Two cross bars in a robot's welded deck frame carry the feet of its sensor tower; ten are made a year. Each spans 560 mm between the frame's long sides, which are 20 mm deep, and lies flush with their tops. From the bar's middle, M8 tower bolts pass down through it at ±230 mm. Round each bolt is a steel bush, 14 mm outside and 20 mm long, that takes the clamping force and is fixed into the bar at both ends. The deck plate lies flat on top and nuts bear below. Under the rear bar the hull's lid, 320 mm wide and centred, is 27 mm below the top face. Up to 1 kN of cargo, a quarter of the payload, may rest on the middle. It works in rain and mud.

With only 27 mm down to the lid, the bar can't be deep, so I make it wide: rectangular tube 40 × 20 × 2 in S355, laid flat and the same depth as the frame's sides. Taken as simply supported, 1,000 N in the middle gives 1,000 × 560 / 4 / 1,380 = 101 MPa, well under yield, and 7 mm stays free above the lid.

The tube is sawn to 560 mm and drilled 14 mm through both walls at ±230 mm for the bushes. A thin tube would be crushed by an M8 bolt; the bush carries that force past it.

Each hole is countersunk to 16.6 mm. This makes a groove 1.3 mm deep for the weld round the bush, which can then be dressed flush, so that the deck plate and the nut both lie flat. The bar is powder coated with the frame. The frame's sides and the welds round the bushes close the tube, so without a vent hot air would blow through the last weld and have no way out in the oven. A 6 mm hole in the lower wall, 200 mm from the middle, lets it out and also drains the tube. There it drips 40 mm outside the lid's edge, and the cargo's bending stress is only 101 × 80 / 280 = 29 MPa.

CAD program (FreeCAD, mm):

```python
"""Tower bearer."""

import FreeCAD as App
import Part
from FreeCAD import Vector

Z = Vector(0, 0, 1)
SIDES = (-1, 1)  # right, left
DECK_W = 640
DECK_TUBE = (40, 20)
DECK_WALL = 2
DECK_R = 3
BEARER_L = DECK_W - 2 * DECK_TUBE[0]
FOOT_Y = 230
SPACER_D = 14
WELD_CHAMFER = 16.6
DRAIN_D = 6
DRAIN_Y = 200  # outside the hull's lid, and away from the most bending


def rounded_bar(width, height, radius, length):
    """A solid bar along Y, centred, its long edges rounded."""
    bar = Part.makeBox(width, length, height, Vector(-width / 2, -length / 2, -height / 2))
    return bar.makeFillet(radius, [e for e in bar.Edges if e.BoundBox.YLength > length / 2])


def box_tube(width, height, wall, radius, length):
    """A hollow section along Y, centred: width along X, height along Z."""
    outer = rounded_bar(width, height, radius, length)
    inner = rounded_bar(width - 2 * wall, height - 2 * wall, radius - wall, length)
    return outer.cut(inner)


def deck_tube(length):
    """Along Y, its top on z = 0."""
    wide, high = DECK_TUBE
    return box_tube(wide, high, DECK_WALL, DECK_R, length).translated(Vector(0, 0, -high / 2))


def countersunk_hole(origin, facing, radius, sink_radius, depth):
    """The cutter for a hole with a 90 degree countersink, its mouth facing this way."""
    hole = Part.makeCylinder(radius, depth, origin, -facing)
    sink = Part.makeCone(sink_radius, radius, sink_radius - radius, origin, -facing)
    return hole.fuse(sink)


SPACER_MOUTHS = [(Vector(0, s * FOOT_Y, z), facing) for z, facing in ((0, Z), (-DECK_TUBE[1], -Z)) for s in SIDES]

part = deck_tube(BEARER_L)
for origin, facing in SPACER_MOUTHS:
    part = part.cut(countersunk_hole(origin, facing, SPACER_D / 2, WELD_CHAMFER / 2, 2 * DECK_WALL))
part = part.cut(Part.makeCylinder(DRAIN_D / 2, 2 * DECK_WALL, Vector(0, DRAIN_Y, -DECK_TUBE[1]), Z))  # vent and drain

result = part
Part.show(result)
```
